- Limits how far a spring-steel valve leaf opens in a vacuum pump. The leaf lifts 48 times a second.
- Datum: the axis of the M4 screw that holds leaf and stop together, x toward the port.
- The leaf is 0.3 mm thick and lies flat on the pocket's floor. It covers an 8 mm port at x = 21 with a round head 11 mm across.
- The leaf must be clamped as far as x = 6, and may rise about 1 mm over the port's centre.
- Pocket: 12 mm wide, from x = −9.5 to 30.5, corners of 5.5 mm radius, open at the top.
- Load: 10 N over the port, from 1 bar on the leaf's head.
- Under hot oil.
- Two in each pump, 8,000 a year.

A bent strip does this job: one flat to clamp the leaf and one sloping flat for it to land on. It is laser-cut from 1.5 mm DC01 and bent once. Oil keeps plain steel from rusting.

The first flat runs from x = −5.5 to 6, with a 4.5 mm hole for the screw. From there the strip rises at 4° for 20 mm. Over the port that leaves 15 × tan 4° = 1.0 mm of lift, and the slope backs the leaf along most of its length.

The strip is 10 mm wide, so it drops into the 12 mm pocket, and its square corners clear the pocket's round ends. At the bend, 10 N on a 15 mm lever gives 150 Nmm. On 10 × 1.5² / 6 = 3.75 mm³ that is 40 MPa. The load returns 48 times a second, so fatigue sets the limit, not yield: roughly 100 MPa for DC01, still well above.

The part in CadQuery (millimetres):

```python
"""Valve stop."""

import math

import cadquery as cq

CLEAR = {4: 4.5, 5: 5.5, 6: 6.6}
LEAF_W = 11
STOP_T, STOP_W, STOP_FLAT, STOP_L, STOP_ANGLE = 1.5, 10, 6, 20, 4


def bend(radius, angle, flat=0):
    """Point on the bend at an angle from its start, moved on by a flat along the tangent."""
    a = math.radians(angle)
    return (
        STOP_FLAT + radius * math.sin(a) + flat * math.cos(a),
        2 * STOP_T - radius * math.cos(a) + flat * math.sin(a),
    )


# Sheet bent to an inside radius of STOP_T
inner, outer = STOP_T, 2 * STOP_T

result = (
    cq.Workplane("XZ")
    .moveTo(-LEAF_W / 2, 0)
    .lineTo(STOP_FLAT, 0)
    .threePointArc(bend(outer, STOP_ANGLE / 2), bend(outer, STOP_ANGLE))
    .lineTo(*bend(outer, STOP_ANGLE, STOP_L))
    .lineTo(*bend(inner, STOP_ANGLE, STOP_L))
    .lineTo(*bend(inner, STOP_ANGLE))
    .threePointArc(bend(inner, STOP_ANGLE / 2), (STOP_FLAT, STOP_T))
    .lineTo(-LEAF_W / 2, STOP_T)
    .close()
    .extrude(STOP_W / 2, both=True)
    .cut(cq.Workplane("XY").circle(CLEAR[4] / 2).extrude(STOP_T))
)
```
